The crew wants to look at the electronics in the front of the rover, and to reach them without tools, while the arm stays on. This pane covers the window in the front deck, which slopes up 25° to the rear.

Plan view, from the centreline (left positive) and the rover's middle (ahead negative), in mm:
- The window is 322 each side at −572 and 294 each side at −191. The deck round it is flat, and at least 40 wide.
- Reclosable tape, 12 wide, holds the pane along its front and sides.
- The arm's shoulder passes through. It is 52 in radius about a vertical axis at (0, −333), and a joint sticks out to 139 on the left. The shoulder turns right round, and the joint with it: ahead of −391 it passes above the pane, but beside and behind the shoulder it sweeps at the pane's height.
- An 8 mm cable comes up at (136, −368).

The pane carries no load but wind and dust. We need three a year.

With the arm in place, a closed hole would trap the pane for good. So the opening for the shoulder is a notch that runs out through the rear edge: peel the tape, lift the pane, and slide it off forwards.

The notch starts at −391, 6 mm ahead of the shoulder, and runs from −148 to 148. That leaves 9 mm beside the joint and nearly 7 round the cable. It is as wide on the right as on the left, because the joint sweeps out to −139 there as the shoulder turns, with its underside about 7 mm below the pane's top. A notch that reached only −108 on the right would be 31 mm too narrow, and the joint would hit the pane.

The material is 3 mm tinted acrylic, cut by laser. It is clear enough to see through, stays flat, and needs no mould or bend.

The outline is 342 each side at −590 and 312 at −175, so it laps the deck by 16 to 20 mm. The tape fits within that lap. The front corners have a 30 mm radius and so do the notch's front corners, because a sharp inner corner would start a crack.

The part in build123d (millimetres):

```python
"""Deck pane."""

import math
from collections import namedtuple
from build123d import *

X = Vector(1, 0, 0)
Z = Vector(0, 0, 1)
POINT = 0.3  # a drill's point, in diameters


def facing(at, z_dir, x_dir=None):
    """The place at a point whose Z points this way."""
    return Plane(origin=at, x_dir=x_dir, z_dir=z_dir).location


def broken(corners):
    """A profile whose corners (r, z, chamfer) are cut off."""
    out = []
    for k, (r, z, *size) in enumerate(corners):
        for other in (corners[k - 1], corners[(k + 1) % len(corners)]) if size else ():
            length = math.hypot(other[0] - r, other[1] - z)
            out.append((r + (other[0] - r) * size[0] / length, z + (other[1] - z) * size[0] / length))
        out += [] if size else [(r, z)]
    return out


def half_section(corners):
    """The sketch of a round piece, from corners (r, z) or (r, z, chamfer)."""
    return Face(Wire.make_polygon([(r, 0, z) for r, z in broken(corners)]))


def outline(corners, plane=Plane.XY):
    """A sketch from corners (x, y) or (x, y, radius)."""
    face = Face(Wire.make_polygon([(x, y, 0) for x, y, *_ in corners]))
    for x, y, *radius in corners:
        if radius and radius[0]:
            face = face.fillet_2d(radius[0], [face.vertices().sort_by_distance((x, y, 0))[0]])
    return plane * (face if face.normal_at().Z > 0 else -face)


def both_sides(half):
    """The corners of an outline that is symmetric about x = 0."""
    return [*half, *((-x, *rest) for x, *rest in reversed(half))]


def drill(holes):
    """Cuts these holes into the part that is being built."""
    tools = []
    for h in holes:
        r = (h.ream or h.d) / 2
        wide, deep = h.seat or h.tap or (2 * r, 0)
        mouth = [(h.sink / 2, -0.5), (h.sink / 2, 0), (r, h.sink / 2 - r)] if h.sink else [(wide / 2, -0.5), (wide / 2, deep), (r, deep)] if deep else [(r, -0.5)]
        side = half_section([(0, -0.5), *mouth, (r, h.depth), (0, h.depth + POINT * h.d)])
        tools.append(facing(h.at, h.along) * Solid.revolve(side, 360, Axis.Z))
    add(tools, mode=Mode.SUBTRACT)


Panel = namedtuple("Panel", "corners parent holes windows", defaults=(None, (), ()))
Sheet = namedtuple("Sheet", "t radius inward panels")
Bend = namedtuple("Bend", "parent child start end out normal angle setback")


def corners_of(points):
    return [(p, 0) if isinstance(p, Vector) else p for p in points]


def set_back(corners, origin, way, distance):
    """What is left of an outline beyond a line."""
    out = []
    for (p, radius), (q, _) in zip(corners, corners[1:] + corners[:1]):
        a, b = (p - origin).dot(way) - distance, (q - origin).dot(way) - distance
        out += [(p, radius)] * (a > -1e-6) + ([(p + (q - p) * (a / (a - b)), 0)] if a * b < -1e-9 else [])
    return out


def panels_and_bends(sheet):
    """The flat faces of a bent piece, their normals into the metal, and the bends between them."""
    rims, normals, bends = [corners_of(p.corners) for p in sheet.panels], [], []
    middles = [sum((p for p, _ in rim), Vector()) / len(rim) for rim in rims]
    for k, panel in enumerate(sheet.panels):
        (a, _), (b, _), (c, _) = corners_of(panel.corners)[:3]
        if panel.parent is None:
            normal = (b - a).cross(c - a).normalized()
            normals.append(normal * math.copysign(1, normal.dot(sheet.inward)))
            continue
        edge, normal = (b - a).normalized(), normals[panel.parent]
        out, away = ((v - edge * v.dot(edge)).normalized() for v in (a - middles[panel.parent], middles[k] - a))
        angle = math.atan2(away.dot(normal), away.dot(out))
        setback = (sheet.radius + sheet.t * (angle > 0)) * math.tan(abs(angle) / 2)
        normals.append(normal * math.cos(angle) - out * math.sin(angle))
        rims[panel.parent], rims[k] = set_back(rims[panel.parent], a, -out, setback), set_back(rims[k], a, away, setback)
        bends.append((panel.parent, k, a, edge, out, away, math.degrees(angle), setback))
    lines = [[[(i, n, (p - a).dot(edge)) for n, (p, _) in enumerate(rims[i]) if abs((p - a).dot(way) - setback) < 1e-4] for i, way in ((parent, -out), (k, away))]
             for parent, k, a, edge, out, away, _, setback in bends]
    used, done = [(i, n) for line in lines for side in line for i, n, _ in side], []
    for (parent, k, a, edge, out, away, angle, setback), line in zip(bends, lines):
        ends = [max(min(u for *_, u in side) for side in line), min(max(u for *_, u in side) for side in line)]
        for i, n, u in line[0] + line[1]:
            for end in ends:
                if abs(u - end) < 3 and used.count((i, n)) == 1:
                    rims[i][n] = (rims[i][n][0] + edge * (end - u), 0)
        done.append(Bend(parent, k, *(a - out * setback + edge * u for u in ends), out, normals[parent], angle, setback))
    faces = []
    for panel, rim, normal in zip(sheet.panels, rims, normals):
        plane = Plane(rim[0][0], z_dir=normal)
        flat = lambda points: outline([(*tuple(plane.to_local_coords(p))[:2], r) for p, r in corners_of(points)], plane).outer_wire()
        holes = [Wire.make_circle(d / 2, Plane(p - normal * (p - plane.origin).dot(normal), z_dir=normal)) for p, d in panel.holes]
        faces.append(Face(flat(rim), holes + [flat(w) for w in panel.windows]))
    return faces, normals, done


SKIN = 1.5
BELT_X = 372
BELT_Z = 505
FLANK_LEAN = 0.19
BROW_Y = -604
PEAK_X = 345
PEAK_Y = -145
PEAK_Z = 722
PANE_T = 3
TAPE_T = 1.7
PANE = [(342, -590, 30), (312, -175, 8)]
ARM_OPENING = both_sides([(148, PANE[1][1], 8), (148, -391, 30)])  # the shoulder's joint sweeps out to 139 on both sides


def on_flank(y, z, inside=0):
    return Vector(BELT_X + FLANK_LEAN * (z - BELT_Z), y, z) - FLANK_OUT * inside


FLANK_OUT = Vector(1, 0, -FLANK_LEAN).normalized()
BROW = on_flank(BROW_Y, BELT_Z)
PEAK = Vector(PEAK_X, PEAK_Y, PEAK_Z)
DECK_UP = X.cross(PEAK - BROW).normalized()


def on_deck(x, y, up=0, origin=BROW, normal=DECK_UP):
    return Vector(x, y, origin.Z - (y - origin.Y) * normal.Y / normal.Z) + normal * up


def pane_sheet():
    lay = lambda corners: [(on_deck(x, y, SKIN + TAPE_T), r) for x, y, r in corners]
    return Sheet(PANE_T, 0, Z, [Panel(lay([*PANE, *ARM_OPENING, *both_sides(PANE)[2:]]))])


sheet = pane_sheet()
holes = ()

faces, normals, bends = panels_and_bends(sheet)
with BuildPart() as piece:
    for face, normal in zip(faces, normals):
        extrude(face, sheet.t, dir=normal)
    for b in bends:
        thick = b.normal * sheet.t
        centre = b.start + b.normal * (sheet.radius + sheet.t if b.angle > 0 else -sheet.radius)
        revolve(Face(Wire.make_polygon([b.start, b.end, b.end + thick, b.start + thick])), Axis(centre, b.out.cross(b.normal) * b.angle), abs(b.angle))
    if holes:
        drill(holes)

result = piece.part
```
